A toy's battery holder splits into a case and this lid, which sticks to the toy's body by a 20 × 20 mm foam pad on its flat outer face. Set z = 0 at the seam (68 × 19 mm, centred on x = y = 0), with the case on the +z side. An AA cell, 14.5 mm at most, lies along x at z = 3 and must be centred. At the upper end (-x) the case's wall has a notch at y = 0, 5.8 mm wide and 3.35 mm high from the seam, and in it a peg, 2.2 × 1.4 mm, standing on the seam; at the lower end it has two windows, 2.3 mm wide, at y = ±7.15 and from z = 1.3 to 3.35. The case is laid on 1.3 mm low and slid up. A 2 mm tapping screw at x = -24.3, y = -2.5 comes through the case's post, which ends at z = 1, and reaches z = -4.5. A 5 × 10 mm switch at x = -29.2, y = -1 has its underside at z = 4.9 and needs backing against a finger's push. We need 200,000 a year.

I make the lid a 5.5 mm deep ABS tray with 1.1 mm walls, injection moulded, so its flat back serves the pad.

- **Slide joint:** a tongue, 5.5 mm wide and 3.2 mm high, has a window for the peg. Two hooks, 2 mm wide and 1.6 mm thick, carry 1 mm toes for the case's windows. The 1.3 mm slide clears both, so the hooks can be stiff and needn't spring.
- **Screw boss:** a 1.6 mm pilot gives about 4 mm of full thread. A 3.5 mm well cores the boss from the back, which avoids a thick lump, and the screw's point ends inside it.
- **Cell:** two pairs of ribs, cut to a 14.7 mm bore, centre it.
- **Switch:** two ribs stand under its ends with 0.15 mm of play and take the push.
- **Lead-in:** hooks and switch ribs slope at the top, to guide the case on.

One slide forms the toes' undersides, another the tongue's window.

CAD program (build123d, mm):

```python
"""Holder lid. Here z = 0 is its outer face, so the seam is at z = 5.5."""

from functools import cache
from build123d import *

ON_BASE = (Align.CENTER, Align.CENTER, Align.MIN)
CORE_DRAFT = 0.6
HOLDER_L, HOLDER_W, HOLDER_T, LID_T, HOLDER_WALL = 68, 19, 17, 5.5, 1.1
HOLDER_BLEND, HOLDER_EDGE, DRAFT, PLAY = 2, 0.6, 1, 0.15
TONGUE_W, TONGUE_H, PEG_W, PEG_H = 5.5, 3.2, 2.2, 1.4
WELL_X, WELL_Y, WELL_D, WELL_DEPTH = -24.3, -2.5, 3.5, 1.5
SCREW_HOLE, PILOT_D, POST_D, LID_BOSS_Z = 2.2, 1.6, 4, 6.5
HOOK_Y, HOOK_W, HOOK_T, HOOK_H, TOE_AT, TOE_L = 7.15, 2, 1.6, 3.2, 1.3, 0.9  # two stiff hooks on the lid's lower end
LID_LEAD_IN = 1.1
CRADLE_X, CRADLE_D, CRADLE_W, CRADLE_T = (-12, 20), 14.7, 4.6, 0.9  # two pairs of ribs in the lid centre the cell
GUIDE_T = 1
SWITCH_X = -29.2
SWITCH_Y = -1
SWITCH_BODY = (5, 10, 5.5)
BACKING_X, BACKING_W = (-1, 2), 1.7  # two ribs of the lid stand under the switch's ends, this far off its middle, and take the finger's push
FLOOR_Z = HOLDER_T - HOLDER_WALL
END_X = HOLDER_L / 2 - HOLDER_WALL


def holder_half(way, inset=0):
    """The case (way 1) or the lid (way -1) as a solid that tapers from the seam; with an inset, the room inside it."""
    depth = (HOLDER_T - LID_T if way > 0 else LID_T) - inset
    with BuildPart() as half:
        with BuildSketch(Plane.XY.offset(LID_T)):
            Rectangle(HOLDER_L - 2 * inset, HOLDER_W - 2 * inset)
        extrude(amount=way * depth, taper=DRAFT)
        fillet(half.edges().group_by(Axis.Z)[-1 if way > 0 else 0].filter_by(Axis.X), HOLDER_BLEND - inset)
        fillet([edge for edge in half.edges() if abs(edge.center().X) > HOLDER_L / 4 and abs(edge.center().Z - LID_T) > 1], 0.3 if inset else HOLDER_EDGE)
    return half.part


def through_top(z, width, height, lean=90, inner=-END_X):
    """An opening's room in the holder's top wall, from outside to a depth; it narrows from z toward the case's floor."""
    with BuildPart() as room:
        with BuildSketch(Plane.YZ.offset(inner)):
            with Locations((0, z)):
                Trapezoid(width, height, lean, align=(Align.CENTER, Align.MIN))
        extrude(amount=-HOLDER_WALL - 1)
    return room.part


def tongue_window():
    return through_top(LID_T - PLAY, PEG_W + 2 * PLAY, PEG_H + 2 * PLAY, inner=0.1 - END_X)


def lid_guide(outer):
    """(y, z) up the outer side of a rib on the lid: in its wall as far as the seam, then just inside the case's wall, then sloped to lead the case on."""
    wall, top = HOLDER_W / 2 - HOLDER_WALL + 0.1, LID_T + HOOK_H
    return [(wall, HOLDER_WALL), (wall, LID_T), (outer, LID_T), (outer - 0.02, top - 1.5), (outer - LID_LEAD_IN, top)]


def lid_hook(way):
    """Its toe slides into a window of the case."""
    face, tip, catch, top = END_X - 0.1, END_X + TOE_L, LID_T + TOE_AT + 0.1, LID_T + HOOK_H
    inner = HOOK_Y - HOOK_W / 2
    with BuildPart() as hook:
        with BuildSketch(Plane.XZ):
            Polygon((face - HOOK_T - 0.1, HOLDER_WALL), (END_X + 0.2, HOLDER_WALL), (END_X + 0.2, LID_T), (face, LID_T), (face, catch), (tip - 0.4, catch),
                    (tip, catch + 0.2), (tip, catch + 0.9), (face, top), (face - HOOK_T, top), align=None)
        extrude(amount=HOLDER_W, both=True)
        with BuildSketch(Plane.YZ):
            with BuildLine():
                Polyline(*[(way * y, z) for y, z in ((inner - 0.1, HOLDER_WALL), *lid_guide(inner + HOOK_W), (inner, top))], close=True)
            make_face()
        extrude(amount=HOLDER_L, mode=Mode.INTERSECT)
    return hook.part


def lid_backing(way, x):
    """A rib under one end of the switch, whose shoulder guides the case."""
    top, end = FLOOR_Z - SWITCH_BODY[2] - PLAY, way * SWITCH_Y + SWITCH_BODY[1] / 2
    outline = [(end - BACKING_W - 0.1, HOLDER_WALL), *lid_guide(HOLDER_W / 2 - HOLDER_WALL - PLAY), (end, LID_T + HOOK_H), (end - 0.05, top),
               (end - GUIDE_T, top), (end - BACKING_W, LID_T + HOOK_H - 1.5)]
    with BuildPart() as rib:
        with BuildSketch(Plane.XY.offset(HOLDER_WALL)):
            with Locations((SWITCH_X + x, 0)):
                Rectangle(GUIDE_T + 0.1, HOLDER_W)
        extrude(amount=top, taper=CORE_DRAFT)
        with BuildSketch(Plane.YZ):
            with BuildLine():
                Polyline(*[(way * y, z) for y, z in outline], close=True)
            make_face()
        extrude(amount=-HOLDER_L, mode=Mode.INTERSECT)
    return rib.part


@cache
def make_lid():
    with BuildPart() as lid:
        add(holder_half(-1))
        add(holder_half(-1, HOLDER_WALL), mode=Mode.SUBTRACT)
        with BuildPart():
            add(through_top(LID_T, TONGUE_W, TONGUE_H, 87))
            add(holder_half(1), mode=Mode.INTERSECT)
        add(tongue_window(), mode=Mode.SUBTRACT)
        with BuildPart():  # the cell's cradle
            with BuildSketch(Plane.XY.offset(HOLDER_WALL)):
                with Locations(*[(x, way * ((HOLDER_W - CRADLE_W) / 2 - HOLDER_WALL + 0.1)) for x in CRADLE_X for way in (1, -1)]):
                    Rectangle(CRADLE_T, CRADLE_W)
            extrude(amount=LID_T - HOLDER_WALL - 0.2, taper=CORE_DRAFT)
            with Locations((0, 0, HOLDER_T / 2)):
                Cylinder(CRADLE_D / 2, HOLDER_L, rotation=(0, 90, 0), mode=Mode.SUBTRACT)
        for way, x in zip((1, -1), BACKING_X):
            add([lid_hook(way), lid_backing(way, x)])
        with Locations((WELL_X, WELL_Y, HOLDER_WALL)):  # the screw's boss, cored from outside by the well
            Cone(WELL_D / 2 + 0.9, POST_D / 2, LID_BOSS_Z - HOLDER_WALL, align=ON_BASE)
        with Locations((WELL_X, WELL_Y, 0)):
            Cone(WELL_D / 2 + 0.05, WELL_D / 2, WELL_DEPTH, align=ON_BASE, mode=Mode.SUBTRACT)
            Cylinder(PILOT_D / 2, LID_BOSS_Z, align=ON_BASE, mode=Mode.SUBTRACT)
        with Locations((WELL_X, WELL_Y, LID_BOSS_Z - 0.4)):
            Cone(PILOT_D / 2, SCREW_HOLE / 2, 0.4, align=ON_BASE, mode=Mode.SUBTRACT)
    return lid.part


result = make_lid()
```
